The rear axle of a 9 kg search rover rocks on a pivot that lies fore and aft. This part is the journal on which it turns.

- It is clamped between two aluminium cheeks whose inner faces stand 65.1 mm apart. They have 8.4 mm holes and yield at 193 MPa.
- An M8 bolt, tightened with 15 N m, passes through it; apart from about 7 mm of thread at the front end, its plain shank lies inside.
- Two plain acetal bushes run on it. Each is 8 mm long, starts 0.4 mm from a cheek and sits in a 20 mm hole. They will be bored to suit this part.
- The axle swings slowly, 15° each way, dry and without grease.
- Shock load across the pivot: 260 N.
- One is needed a year.

The bolt should clamp hard while the axle still swings freely, so this part takes the whole clamp force and the bushes take none. It is turned from 6061 bar and faced to 65.1 mm, the distance between the cheeks.

With 15 N m the bolt pulls 15 / (0.2 · 0.008) = 9.4 kN. An outside of 16 mm, with chamfers of only 0.3 mm, leaves 131 mm² on each cheek round its 8.4 mm hole. That is 72 MPa, well below 193. It also leaves the bushes a wall of nearly 2 mm in their 20 mm holes.

If one bush took the whole shock, the pressure would be 260 / (16 · 8) = 2 MPa, which is light for acetal. The surface is hard anodised, since it runs dry. The 8.1 mm bore fits closely on the plain shank and so centres the journal.

CAD program (CadQuery, mm):

```python
"""Pivot sleeve. Sits on the pivot bolt's plain shank, and is clamped between the yoke's cheeks by its broad ends."""

import cadquery as cq

axle_sleeve_d = 60.3
pivot_d = 16
pivot_bore = 8.1
pivot_chamfer = 0.3
bush_flange_t = 2
yoke_gap = axle_sleeve_d + 2 * bush_flange_t + 0.8

result = (
    cq.Workplane("XY")
    .circle(pivot_d / 2)
    .extrude(yoke_gap)
    .edges("%CIRCLE")
    .chamfer(pivot_chamfer)
    .faces("<Z")
    .workplane(centerOption="CenterOfBoundBox")
    .hole(pivot_bore)
)
```
